The operator's end of our linear axis needs a closing cap. It hides the end block and the sawn ends of the two side covers, which together make a body 50 mm wide, from 1.6 to 42.2 mm above the mounting face.

The end block's face is flat. Two 3 mm thread-forming screws come through it from behind, 16 mm either side of centre and 13.1 mm above the mounting face, and stand 6.2 mm proud. Nothing else projects. A strip clamp lies just above the body's top and overhangs the cap by 1 mm, so the cap must not rise above 42.2 mm. There is 10 mm of room in front.

It carries no load beyond knocks from hands and tools, in a dry room, and it is the face people see. Quantity: 1,500 a year.

A visible shell with screw bosses, at this quantity, suits injection moulding in ABS, which is tough enough for knocks and takes thread-forming screws.

The cap follows the body's outline and is 7 mm deep with a 2 mm wall. Its sides have 1 degree of draft. The front edges at top and sides are rounded to 4 mm; the lower edge is only broken.

Two 7 mm bosses reach back to the end block's face, so the screws pull on solid plastic and do not bow the front. Their holes are 2.5 mm for the 3 mm screws. The screws stand 6.2 mm proud, more than the 5 mm of boss behind the front wall, so the holes run right through. The tips stop 0.8 mm below the surface. The price is two small holes that show in the front.

The model, in build123d:

```python
"""Front cap, lying on its open back: y is the height above the mounting face, z runs forward from the end block's face."""

from build123d import *

WIDTH, BOTTOM, TOP, BOTTOM_R, TOP_R = 50, 1.6, 42.2, 3.3, 1.6
CAP_L, CAP_R, CAP_HOLE, CAP_HOLE_X, CAP_HOLE_Z = 7, 4, 2.5, 16, 13.1
CAP_BOSS = 7
WALL, DRAFT = 2, 1
UP = (Align.CENTER, Align.CENTER, Align.MIN)


def both_sides(half):
    return half + [(-x, *rest) for x, *rest in reversed(half)]


def outline(corners):
    """A polygon through (x, y) or (x, y, radius)."""
    with BuildSketch() as sketch:
        Polygon(*[c[:2] for c in corners], align=None)
        for x, y, r in [c for c in corners if len(c) == 3]:
            fillet(sketch.vertices().sort_by_distance((x, y, 0))[0], r)
    return sketch.sketch


def cap_body(inset):
    """The front cap as a solid, rounded at top and sides, or with an inset the room in it."""
    low, high, half, front = BOTTOM + inset, TOP - inset, WIDTH / 2 - inset, CAP_L - inset
    with BuildPart() as part:
        with Locations((0, (low + high) / 2)):
            Box(2 * half, high - low, front, align=UP)
        fillet(part.edges().group_by(Axis.Z)[-1].sort_by(Axis.Y)[1:], CAP_R - inset)
        with Locations(Location((0, low, front), (45, 0, 0))):  # the lower edge is only broken
            Box(2 * WIDTH, 0.8, 0.8, mode=Mode.SUBTRACT)
        with BuildSketch():
            add(outline(both_sides([(half, low, BOTTOM_R - inset), (half, high, max(TOP_R - inset, 0.6))])))
        extrude(amount=CAP_L + 1, taper=DRAFT, mode=Mode.INTERSECT)
    return part.part


with BuildPart() as part:
    add(cap_body(0))
    add(cap_body(WALL), mode=Mode.SUBTRACT)
    with Locations((CAP_HOLE_X, CAP_HOLE_Z), (-CAP_HOLE_X, CAP_HOLE_Z)):
        Cone(CAP_BOSS / 2, CAP_BOSS / 2 + 0.05, CAP_L - WALL, align=UP)
        Hole(CAP_HOLE / 2)

result = part.part
```
